- Job: prop the sloping lid of a food well open at 49°, engaging by itself as the lid is raised. A cook frees it by hand.
- Datum: the lid's pivot axis, 142 mm above a flat worktop.
- It hangs on an 8 mm pin in the lid, 210 mm in front of the axis and 21 mm below the lid's mid-plane. The shut lid slopes down 14° to the front; a stop ends its travel at 54°.
- It rests against a fixed 8 mm pin, 334 mm in front of the axis and 7 mm above the worktop, standing 20 mm out from the side wall.
- With the lid shut, it must lie under the lid, behind a front flange about 510 mm from the axis.
- The hanging pin is 8 mm long, for it and its clip.
- Load: 56 N from the lid, about 155 N with a hand pressing on it.
- Food area, washed often. 2,400 a year.

The stay is a strut that finds its own seat, so a flat link is enough: 304 stainless, 3 mm thick, laser cut and tumbled smooth for the hand.

Its length, 280 mm between centres, puts the foot just behind the fixed pin at 49°. With the lid shut, the foot lies about 475 mm in front of the axis, still behind the flange.

The foot has a 4 mm radius. Trailing on the worktop, its centre is 4 mm up and the pin's is 7 mm up, so the pin presses the foot down as well as back, and the load keeps it seated. The eye has a 9 mm radius round an 8.3 mm hole, which swings freely. The flanks taper straight from eye to foot.

Taken as 8 mm wide all along, the strut would buckle at π² × 193,000 × 18 / 280² = 440 N, well over 155 N.

The model, in CadQuery:

```python
"""Lid stay. It trails from the lid, and its foot drops behind the fixed pin on the side wall. To shut the lid, the foot is lifted over that pin.

The origin is the centre of the eye, not the lid's pivot axis. The foot points to -Y, and the thickness runs from z = 0 up.
"""

from math import asin, cos, sin
import cadquery as cq

HEAVY = 3
LID_PIN = (8, 8)
STAY_L = 280
STAY_R = (9, 4)

(eye, foot), lean = STAY_R, asin((STAY_R[0] - STAY_R[1]) / STAY_L)
flank = [(eye * cos(lean), -eye * sin(lean)), (foot * cos(lean), -STAY_L - foot * sin(lean))]
stay = (
    cq.Workplane("XY")
    .moveTo(*flank[0])
    .lineTo(*flank[1])
    .threePointArc((0, -STAY_L - foot), (-flank[1][0], flank[1][1]))
    .lineTo(-flank[0][0], flank[0][1])
    .threePointArc((0, eye), flank[0])
    .close()
    .extrude(HEAVY)
    .faces(">Z")
    .workplane(origin=(0, 0, 0))
    .hole(2 * (LID_PIN[0] / 2 + 0.15))
)

result = stay
```
